- On the rear leg axle of a clockwork toy, it takes the drive from an idler and passes part of it on to a faster train.
- Axle: 2.0 mm, knurled to 2.06 mm. z is measured along it from the frame's middle.
- Idler: 14 teeth, module 0.6, shift 0.15, centre 7.23 mm away, z = 3.35 to 7.05. The axle turns 14/9 times as fast.
- Next pinion: 13 teeth, module 0.5, shift 0.15, centre 10.325 mm away, z = 0.35 to 2.85. It turns 28/13 times as fast as the axle.
- In one piece with that pinion, a wheel 15.2 mm across lies below it, z = −1.15 to 0.35. It too floats 0.15 mm each way.
- The idler's pivot has a head that reaches down to z = 2.7.
- Mainspring coils pass nearby below z = −0.5.
- Side wall at z = 7.2, with 0.15 mm of float.
- Up to 34 N mm, 270 rpm, greased. One per toy, 50,000 toys a year.

Two gears on one axle could be two pieces, but then each needs its own grip on the knurl. I mould them as one, in acetal.

The wheel has 28 teeth of module 0.5 and is 15.2 mm across, so it reaches under the idler's pivot and over the next gear's wheel and the spring. That leaves a narrow slot for it. At z = 0.7 to 2.2 it clears the pivot's head by 0.5 mm, the next gear's wheel by 0.35 mm and the coils by 1.2 mm, and meshes over its full 1.5 mm. The 0.35 mm is the tight one: when both gears float toward each other, 0.05 mm is left.

The pinion has 9 teeth of module 0.6, shifted 0.4 for the centre distance and for stronger roots. It rises from the wheel to z = 7.05, which covers the idler and sets the float at the wall. Held legs load its teeth with 34 / 2.7 = 12.6 N.

The 1.97 mm bore grips over the whole 6.35 mm, less a short lead-in at each end.

The part in build123d (millimetres):

```python
"""Rear gear. The rear axle's pinion, with the wheel that drives the spark train."""

import math
from build123d import *

INSIDE = 7.2  # middle of the frame to the inside of a wall
GRIP = 0.03  # moulded hubs on steel, besides the knurl
FLOAT = 0.15  # end float on each side
REACH = INSIDE - FLOAT
LEAD = 0.2  # lead-in of bores and shaft ends
DRAFT = 0.6
PRESSURE_ANGLE, BACKLASH = 20, 0.1
ADDENDUM, DEDENDUM = 1.15, 1.4  # in modules: long teeth stay in mesh when the shafts take up their play
AXLE_PINION = (0.6, 9, 0.4)  # module, teeth, profile shift
AXLE_WHEEL = (0.5, 28, 0)
WHEEL_FACE = 1.5
AXLE_WHEEL_Z = 0.7  # lower face


def polar(r, angle):
    return Vector(r * math.cos(math.radians(angle)), r * math.sin(math.radians(angle)))


AXLE_D = 2


def tip_radius(gear):
    module, teeth, shift = gear
    return module * (teeth / 2 + ADDENDUM + shift / 4)


def toothed(gear, z):
    """The outline of an involute gear at level z, with a tooth on +X."""
    module, teeth, shift = gear
    pressure = math.radians(PRESSURE_ANGLE)
    base, root, tip = module * teeth / 2 * math.cos(pressure), module * (teeth / 2 - DEDENDUM + shift), tip_radius(gear)

    def half(r):
        roll = math.acos(min(1, base / r))
        at_pitch = (math.pi / 2 + 2 * shift * math.tan(pressure) - BACKLASH / 2 / module) / teeth
        return math.degrees(at_pitch + math.tan(pressure) - pressure - math.tan(roll) + roll)

    start = base if base > root + 0.1 else root
    flank = (start, (start + tip) / 2, tip)
    with BuildSketch(Plane.XY.offset(z)) as outline:
        with BuildLine():
            for k in range(teeth):
                middle = 360 * k / teeth
                for side in (-1, 1):
                    ThreePointArc(*[polar(r, middle + side * half(r)) for r in flank])
                    if start > root:
                        Line(polar(root, middle + side * half(root)), polar(start, middle + side * half(root)))
                Line(polar(tip, middle - half(tip)), polar(tip, middle + half(tip)))
                Line(polar(root, middle + half(root)), polar(root, middle + 360 / teeth - half(root)))
        make_face()
    return outline.sketch


def half_section(*points):
    """A closed outline of (radius, z), to revolve about Z."""
    with BuildSketch(Plane.XZ) as outline:
        with BuildLine():
            Polyline(*points, close=True)
        make_face()
    return outline.sketch


def taper(length):
    return abs(length) * math.tan(math.radians(DRAFT))


def pin_bore(d, low, high, seat):
    """Half section of a bore that grips a pin over the seat (from, to) and opens toward both ends."""
    r = (d - GRIP) / 2
    r_low, r_high = r + taper(seat[0] - low), r + taper(high - seat[1])
    wall = [(r_low + LEAD, low), (r_low, low + LEAD), *[(r, z) for z in seat if low + LEAD < z < high - LEAD], (r_high, high - LEAD), (r_high + LEAD, high)]
    return half_section((0, low), *wall, (0, high))


AXLE_SEAT = (AXLE_WHEEL_Z, REACH)

with BuildPart() as gear:
    extrude(toothed(AXLE_WHEEL, AXLE_WHEEL_Z), amount=WHEEL_FACE)
    extrude(toothed(AXLE_PINION, AXLE_WHEEL_Z + WHEEL_FACE), amount=REACH - AXLE_WHEEL_Z - WHEEL_FACE)
    revolve(pin_bore(AXLE_D, AXLE_WHEEL_Z, REACH, AXLE_SEAT), Axis.Z, mode=Mode.SUBTRACT)

result = gear.part
```
